The carrying handle of an 8.8 kg instrument is screwed to a roof of 1.5 mm aluminium sheet. The sheet alone would bend too far, so we want a part beneath it that passes the pull to the side walls.

Take the point under the handle's middle as origin, x to the rear, y across the case. Two M5 screws go up through this part and the roof into the handle, at y ±54. The roof's underside is flat from y −92 to 90.5, and the walls stand just beyond. A lip of the chassis ends 54 mm in front of the origin, and the flange of a filler neck begins 36 mm behind it.

The handle can be jerked upwards with 350 N, shared by both screws. The part is out of sight, in dry air. 2,000 pieces a year.

A pull of 350 N puts 175 N on each screw, and the walls that can carry it stand near the ends of the roof. I make the plate 178 mm long, so it ends 3 mm short of the flat's limit at −y and 1.5 mm short at +y, and presses on the roof close to the walls.

From screw to plate end is 35 mm, so the bending moment is 175 × 35 = 6.1 N·m. At the screw holes the plate is 60 − 5.5 = 54.5 mm wide. With 5 mm thickness that gives 54.5 × 5² / 6 = 227 mm³ and 27 MPa. The same width of 1.5 mm roof sheet has 20 mm³ and would see about 300 MPa, well past its yield.

The 60 mm width leaves 6 mm to the filler neck's flange. The plate is laser cut from 5052 aluminium with 3 mm corners and two 5.5 mm holes. Tumbling takes off the burrs, and out of sight in dry air it needs no coating.

The part in CadQuery (millimetres):

```python
"""Backing plate. Spreads the handle's pull across the top"""

import cadquery as cq

T, BEND_R = 1.5, 1.5
BEND = T + BEND_R
HALF = 95
INNER = HALF - T
FLAT = INNER - BEND
M5_CLEAR = 5.5
HANDLE_L = 124
HANDLE_LEG = 16
PLATE_T = 5
HANDLE_HOLES = [(0, s * (HANDLE_L - HANDLE_LEG) / 2) for s in (-1, 1)]

result = (
    cq.Workplane("XY")
    .rect(60, 2 * FLAT - 3)
    .extrude(PLATE_T)
    .edges("|Z")
    .fillet(3)
    .faces(">Z")
    .workplane(origin=(0, 0, PLATE_T))
    .pushPoints(HANDLE_HOLES)
    .hole(M5_CLEAR)
)
```
